Between the copper and the ends of a stator stack sits an insulator, one at each end, 6,000 a year in all. It keeps the wire off the iron and holds the coils in shape while they are wound.

From the axis, on the stack's end face: bore 28 mm, nine teeth 5 mm wide with the first at 90 degrees, slots between them out to 23 mm. Holes of 1.5 mm lie at 23.9 mm radius at 90, 250 and 290 degrees. Each coil fills the radius from 15.9 to 22.1 mm and stands up to 6.6 mm off the stack. Paper liners of 0.25 mm line the slots and may run past the stack. We want 2 mm of path from wire to iron.

Round the front one the housing has a 49.8 mm bore, and its wall is 12 mm from the stack; round the rear one the bore is 52 mm. The winding runs at about 140 C and is potted in epoxy.

140 C with wire pulling on thin walls asks for a stiff, heat-proof plastic: PPS with 40% glass, injection moulded.

The base is a 2 mm plate with the same slots as the stack. The liners pass through it, and its thickness gives the 2 mm path. On each tooth two fences stand 5 mm above the plate, to 7 mm in all, just over the coil's 6.6. The inner one keeps wire out of the rotor's bore, and the outer one, 10 mm wide, keeps it off the housing. They lean 1 degree to leave the mould.

Three pegs, 1.3 mm thick and 2 long, drop into the stack's holes. Their pattern is symmetric about the first tooth, so the same piece turned over fits the other end and one mould serves both.

The rim is 49.2 mm across, 0.3 clear of the housing all round at the front end and 1.4 at the rear. The gate sits on a flat 0.5 mm inside that rim, so its stub can't touch the wall.

The part in CadQuery (millimetres):

```python
"""End insulator."""

import math
import cadquery as cq

SIDE_DRAFT = 1
STATOR_BORE = 28
SLOTS, TOOTH_W, SLOT_MOUTH = 9, 5, 2.2
TIP_R, SHOE, SLOT_FLOOR, SLOT_DEPTH = 15, 15.6, 22.4, 22.9
PEG_R = 23.9
PEG_TEETH = (0, 4, 5)
PEG_D = 1.3
PEG_L = 2
INSULATOR_D, INSULATOR_T, INSULATOR_H, INSULATOR_WALL = 49.2, 2, 7, 1
GATE_FLAT = 24.1  # keeps the gate's stub off the housing


def polar(r, degrees):
    return r * math.cos(math.radians(degrees)), r * math.sin(math.radians(degrees))


def turned_by(point, degrees):
    return polar(math.hypot(*point), math.degrees(math.atan2(point[1], point[0])) + degrees)


TOOTH_ANGLES = [90 + k * 360 / SLOTS for k in range(SLOTS)]
HALF_PITCH = 180 / SLOTS
PEG_AT = [polar(PEG_R, TOOTH_ANGLES[k]) for k in PEG_TEETH]


def slot_points(mouth=STATOR_BORE / 2 - 1):
    """A slot that lies along +x, between two parallel-sided teeth."""
    pitch = math.radians(HALF_PITCH)
    knee = (SLOT_DEPTH - SLOT_FLOOR * math.cos(pitch)) / math.sin(pitch)
    side = [(mouth, -SLOT_MOUTH / 2), (TIP_R, -SLOT_MOUTH / 2),
            *[turned_by(p, -HALF_PITCH) for p in ((SHOE, TOOTH_W / 2), (SLOT_FLOOR, TOOTH_W / 2), (SLOT_FLOOR, knee))]]
    return [*side, *[(x, -y) for x, y in side[::-1]]]


def make_end_insulator():
    fence = INSULATOR_H - INSULATOR_T
    insulator = (
        cq.Workplane("XY")
        .circle(INSULATOR_D / 2)
        .circle(STATOR_BORE / 2 + 0.3)
        .extrude(INSULATOR_T)
    )
    slot = cq.Workplane("XY").polyline(slot_points()).close().extrude(INSULATOR_T)
    for a in TOOTH_ANGLES:
        insulator = insulator.cut(slot.rotate((0, 0, 0), (0, 0, 1), a + HALF_PITCH))
    insulator = insulator.cut(
        cq.Workplane("XY")
        .box(INSULATOR_D, INSULATOR_D, INSULATOR_T, centered=(True, False, False))
        .translate((0, -GATE_FLAT - INSULATOR_D, 0))
    )

    top = cq.Workplane("XY", origin=(0, 0, INSULATOR_T))
    inner_fence = (
        top.polarArray(SHOE - INSULATOR_WALL / 2 - 0.1, TOOTH_ANGLES[0], 360, SLOTS)
        .rect(INSULATOR_WALL, TOOTH_W - 0.2)
        .extrude(fence, combine=False, taper=SIDE_DRAFT)
    )
    insulator = insulator.union(inner_fence)
    outer_fence = (
        cq.Workplane("XY", origin=(0, 0, INSULATOR_T))
        .polarArray(SLOT_FLOOR + INSULATOR_WALL / 2 + 0.2, TOOTH_ANGLES[0], 360, SLOTS)
        .rect(INSULATOR_WALL + 0.1, 2 * TOOTH_W)
        .extrude(fence, combine=False, taper=SIDE_DRAFT)
    )
    insulator = insulator.union(outer_fence)

    # the plane looks down, so its y is reversed
    pegs = (
        cq.Workplane("XY")
        .workplane(invert=True)
        .pushPoints([(x, -y) for x, y in PEG_AT])
        .circle(PEG_D / 2)
        .extrude(PEG_L, combine=False, taper=SIDE_DRAFT)
    )
    return insulator.union(pegs)


result = make_end_insulator()
```
